Former for the switching coil of a magnetic gripper. Heights count up from its seat on a steel collar.
- It lines up three stacked pieces: a 27.95 mm pole end up to 8.4 mm, a 27.9 mm magnet to 23.4 mm and a 27.95 mm stub above. The stub's plate closes the space at 29.9 mm.
- It lies in a 50 mm bore, with fine wires passing outside.
- Winding: 560 turns of 0.5 mm wire, 0.544 mm over the enamel.
- On top goes a ring-shaped terminal board, 1 mm thick, to be centred. Its ten pins, 2 x 5 at 2 mm pitch, 18 mm off centre, stick out 1 mm below.
- A thermal fuse, 6.6 x 7 x 2.7 mm, lies on the winding 90° from those pins. Its legs stay over 20 mm long, so that soldering doesn't open it.
- Leads of coil, thermistor and sensing coil rise to the board.
- Potted in resin afterwards; 400 a year, without moulds.

The winding sets the size. Forty turns of 0.544 mm need 21.8 mm, so the flanges stand 22.5 mm apart. Fourteen layers build 7.6 mm on a 31 mm core and end at 46.2 mm, inside 48 mm flanges. These leave 1 mm to the bore for wires and resin.

The part is turned from PA6-GF30 rod, and the openings are milled.

- The 28 mm bore aligns pole, magnet and stub; the wall is 1.5 mm.
- The upper flange is 3 mm thick, so the 2.7 mm fuse lies in a bay cut right through it, under the board.
- A channel 1.5 mm deep leads the fuse's legs round the flange, which keeps them long.
- A blind bay of the same depth clears the board's pins and keeps plastic between them and the winding.
- Three slots pass the other leads.
- The core continues above the flange as a neck that centres the board. It ends 0.3 mm below the plate, so the plate clamps the magnet and not the plastic.

The part in FreeCAD (millimetres):

```python
"""Bobbin. Its bore centres the AlNiCo magnet and the centre pole on the back plate's stub; its neck centres the sensor board."""

import math

import FreeCAD as App
import Part
from FreeCAD import Vector

EDGE, LEAD_IN = 0.5, 0.3  # chamfers: the bore's mouths; the neck's outer rim
ROOM_D = 50
SEAT_Z = 45.5
POLE_COLLAR_H = 2
SEGMENT_Z = 6
SEGMENT_H = 7.5
RIB_H = SEGMENT_H + 0.1
COIL_BORE = 31
COIL_H = 22.5
BOBBIN_BORE, BOBBIN_D, LOWER_FLANGE, UPPER_FLANGE, BOBBIN_END_PLAY = 28, 48, 1.5, 3, 0.3
SLOT_W, SLOT_ROOT, NTC_TURN, PICKUP_TURN, COIL_TURN = 6, 15.7, 0, 45, 90  # slots in the upper flange, turned from +y
BAY_W, BAY_R, TAIL_BAY_DEPTH = 12, 3, 1.5  # through it for the thermal fuse; blind for the board's pins
CHANNEL_W, CHANNEL_FROM, CHANNEL_TO = 10, 15, 60  # takes the fuse's legs, as deep as the blind bay; degrees from +x
POLE_COLLAR_Z = SEGMENT_Z + RIB_H
BOBBIN_Z = POLE_COLLAR_Z + POLE_COLLAR_H
COIL_TOP = BOBBIN_Z + LOWER_FLANGE + COIL_H
SENSOR_Z = COIL_TOP + UPPER_FLANGE


def polar(radius, angle):
    return Vector(radius * math.cos(math.radians(angle)), radius * math.sin(math.radians(angle)), 0)


def face_of(*curves):
    return Part.Face(Part.Wire([curve.toShape() for curve in curves]))


def arc_strip(radius, start, turn, width):
    """Runs round the z axis, with round ends; the start counts from +x."""
    end, middle, half = start + turn, start + turn / 2, width / 2
    inner, outer = radius - half, radius + half
    return face_of(
        Part.Arc(polar(outer, start), polar(outer, middle), polar(outer, end)),
        Part.Arc(polar(outer, end), polar(radius, end) + polar(half, end + 90), polar(inner, end)),
        Part.Arc(polar(inner, end), polar(inner, middle), polar(inner, start)),
        Part.Arc(polar(inner, start), polar(radius, start) + polar(half, start - 90), polar(outer, start)),
    )


def bobbin_slots():
    """Let the leads of thermistor, pickup coil and coil through the upper flange."""
    half, far = SLOT_W / 2, ROOM_D / 2
    right, left = Vector(half, SLOT_ROOT + half, 0), Vector(-half, SLOT_ROOT + half, 0)
    far_right, far_left = Vector(half, far, 0), Vector(-half, far, 0)
    slot = face_of(
        Part.LineSegment(right, far_right),
        Part.LineSegment(far_right, far_left),
        Part.LineSegment(far_left, left),
        Part.Arc(left, Vector(0, SLOT_ROOT, 0), right),
    )
    return [slot.rotated(Vector(0, 0, 0), Vector(0, 0, 1), turn) for turn in (NTC_TURN, PICKUP_TURN, COIL_TURN)]


def bobbin_bay(turn):
    half, far = BAY_W / 2, ROOM_D / 2
    x, y = SLOT_ROOT + BAY_R, half - BAY_R  # centres of the round corners
    bend = BAY_R * math.sqrt(0.5)
    low, far_low = Vector(x, -half, 0), Vector(far, -half, 0)
    high, far_high = Vector(x, half, 0), Vector(far, half, 0)
    root_low, root_high = Vector(SLOT_ROOT, -y, 0), Vector(SLOT_ROOT, y, 0)
    bay = face_of(
        Part.LineSegment(low, far_low),
        Part.LineSegment(far_low, far_high),
        Part.LineSegment(far_high, high),
        Part.Arc(high, Vector(x - bend, y + bend, 0), root_high),
        Part.LineSegment(root_high, root_low),
        Part.Arc(root_low, Vector(x - bend, -y - bend, 0), low),
    )
    return bay.rotated(Vector(0, 0, 0), Vector(0, 0, 1), turn)


def fuse_channel():
    return arc_strip(SLOT_ROOT + CHANNEL_W / 2, CHANNEL_FROM, CHANNEL_TO - CHANNEL_FROM, CHANNEL_W)


shoulder, top = SENSOR_Z - BOBBIN_Z, SEAT_Z - BOBBIN_END_PLAY - BOBBIN_Z
bore_r, neck_r, flange_r = BOBBIN_BORE / 2, COIL_BORE / 2, BOBBIN_D / 2
profile = [
    (bore_r + EDGE, 0),
    (flange_r, 0),
    (flange_r, LOWER_FLANGE),
    (neck_r, LOWER_FLANGE),
    (neck_r, shoulder - UPPER_FLANGE),
    (flange_r, shoulder - UPPER_FLANGE),
    (flange_r, shoulder),
    (neck_r, shoulder),
    (neck_r, top - LEAD_IN),
    (neck_r - LEAD_IN, top),
    (bore_r + EDGE, top),
    (bore_r, top - EDGE),
    (bore_r, EDGE),
]
outline = Part.makePolygon([Vector(r, 0, z) for r, z in profile + profile[:1]])
bobbin = Part.Face(outline).revolve(Vector(0, 0, 0), Vector(0, 0, 1), 360)

for faces, depth in (
    (bobbin_slots() + [bobbin_bay(0)], UPPER_FLANGE),
    ([bobbin_bay(-90), fuse_channel()], TAIL_BAY_DEPTH),
):
    for face in faces:
        bobbin = bobbin.cut(face.translated(Vector(0, 0, shoulder)).extrude(Vector(0, 0, -depth)))

result = bobbin.removeSplitter()
Part.show(result)
```
